- Closes the front end of a robot's tub against stones, mud and rain; comes off for service.
- Side walls: 420 mm apart outside, 410 inside. Each wall's edge drops 23 mm from the top to a corner (datum), then runs to a point 132 forward and 117 down, then 58 straight down, then 50 back and 52 down.
- A cross rail 20 mm deep lies between the walls, from 0 to 20 mm behind the datum, its underside 3 mm above it.
- Threaded seats inside, level with the slope: M5, 10 mm in from each wall's inner face, at 26, 86 and 146 mm down the slope.
- Two bumper stays, 16 mm tube, pass through 111 mm each side of the middle, 135 mm below the datum.
- A pull handle with a 19 mm threaded neck: 118 mm down the slope, 154 mm left of the middle as seen from the front.
- Ten a year.

Below the datum the walls' edges have three straight runs, so one folded sheet can follow them: 2 mm 5052, laser-cut with all its holes and bent three times with a 3 mm inner radius. This alloy takes such bends without cracking. Ten a year would never repay a press tool.

The sheet is 420 mm wide and laps over both walls, so stones meet the cover and not an open joint. At the top a 28 mm brow turns back under the cross rail and closes the gap there. It has to pass between the walls, so it narrows to 408 mm, a millimetre clear each side.

Six 5.5 mm holes meet the threaded seats. The handle's neck gets a 19.2 mm hole. Each stay passes a round 17 mm hole about its axis, 135 mm below the datum, half a millimetre clear all round. The stays slide in straight from the front, so they need no more. Upright slots that reach 26 mm further down would leave an opening 17 mm wide and 26 mm high under each stay, and let in stones and mud. The lower end tucks back under the nose and follows the walls.

CAD program (CadQuery, mm):

```python
"""Front cover. x points forward, y to the right as seen from the front, z up from the ground; the brief's datum lies at x = 280, z = 357."""

import math
import cadquery as cq

CLEAR = {2.5: 2.9, 3: 3.4, 4: 4.5, 5: 5.5, 6: 6.6, 8: 9}
TUB_W = 420
SIDE_T = 5
INSIDE = TUB_W / 2 - SIDE_T
COVER_T, COVER_R = 2, 3
BROW, SHOULDER, NOSE, CHIN, HEEL = (252, 360), (280, 360), (414, 241), (414, 181), (366, 131)  # outer face of an end cover
COVER_LINE = [BROW, SHOULDER, NOSE, CHIN, HEEL]
SLOPE = math.atan2(SHOULDER[1] - NOSE[1], NOSE[0] - SHOULDER[0])
COVER_STEP = 9  # down the slope, where the cover widens over the side plates
LEDGE_W = 20
LEDGE_AT = 88
LEDGE_HOLES = (-60, 0, 60)
LEDGE_Y = INSIDE - LEDGE_W / 2
BAY_W = 196
BAY_T = 3
BUMPER_Z = 222
STAY_D = 16
BLOCK_W = 20
STAY_Y = BAY_W / 2 + BAY_T + BLOCK_W / 2
BUTTON_HOLE = 19.2
RELEASE_AT = (120, -154)


def shifted(points, by):
    """The line through these points, moved to its right."""
    ways = [(cq.Vector(b) - cq.Vector(a)).normalized() for a, b in zip(points, points[1:])]
    normals = [cq.Vector(w.y, -w.x) for w in (ways[0], *ways, ways[-1])]
    return [
        (cq.Vector(p) + (a + b) * (by / (1 + a.dot(b)))).toTuple()[:2]
        for p, a, b in zip(points, normals, normals[1:])
    ]


SLOPE_FACE = cq.Plane(
    origin=(SHOULDER[0], 0, SHOULDER[1]),
    xDir=(math.cos(SLOPE), 0, -math.sin(SLOPE)),
    normal=(math.sin(SLOPE), 0, math.cos(SLOPE)),
)


def make_front_cover():
    # bent sheet
    inner_line = shifted(COVER_LINE, COVER_T)
    cover = (
        cq.Workplane("XZ", origin=(0, TUB_W / 2, 0))
        .polyline(COVER_LINE + inner_line[::-1])
        .close()
        .extrude(TUB_W)
    )
    for line, radius in ((inner_line, COVER_R), (COVER_LINE, COVER_R + COVER_T)):
        for x, z in line[1:-1]:
            cover = cover.edges(cq.selectors.NearestToPointSelector((x, 0, z))).fillet(radius)

    # the brow lies between the side plates
    steps = (
        cq.Workplane(SLOPE_FACE)
        .workplane(offset=1)
        .pushPoints([(COVER_STEP - 30, INSIDE + 9), (COVER_STEP - 30, -INSIDE - 9)])
        .rect(60, 20)
        .extrude(-30)
    )

    ledge_holes = (
        cq.Workplane(SLOPE_FACE)
        .pushPoints([(LEDGE_AT + s, y) for s in LEDGE_HOLES for y in (-LEDGE_Y, LEDGE_Y)])
        .circle(CLEAR[5] / 2)
        .extrude(-COVER_T)
    )
    release_hole = (
        cq.Workplane(SLOPE_FACE)
        .center(*RELEASE_AT)
        .circle(BUTTON_HOLE / 2)
        .extrude(-COVER_T)
    )
    stay_holes = (
        cq.Workplane("YZ", origin=(NOSE[0], 0, 0))
        .pushPoints([(-STAY_Y, BUMPER_Z), (STAY_Y, BUMPER_Z)])
        .circle((STAY_D + 1) / 2)
        .extrude(-COVER_T)
    )
    return cover.cut(steps).cut(ledge_holes).cut(release_hole).cut(stay_holes)


result = make_front_cover()
```
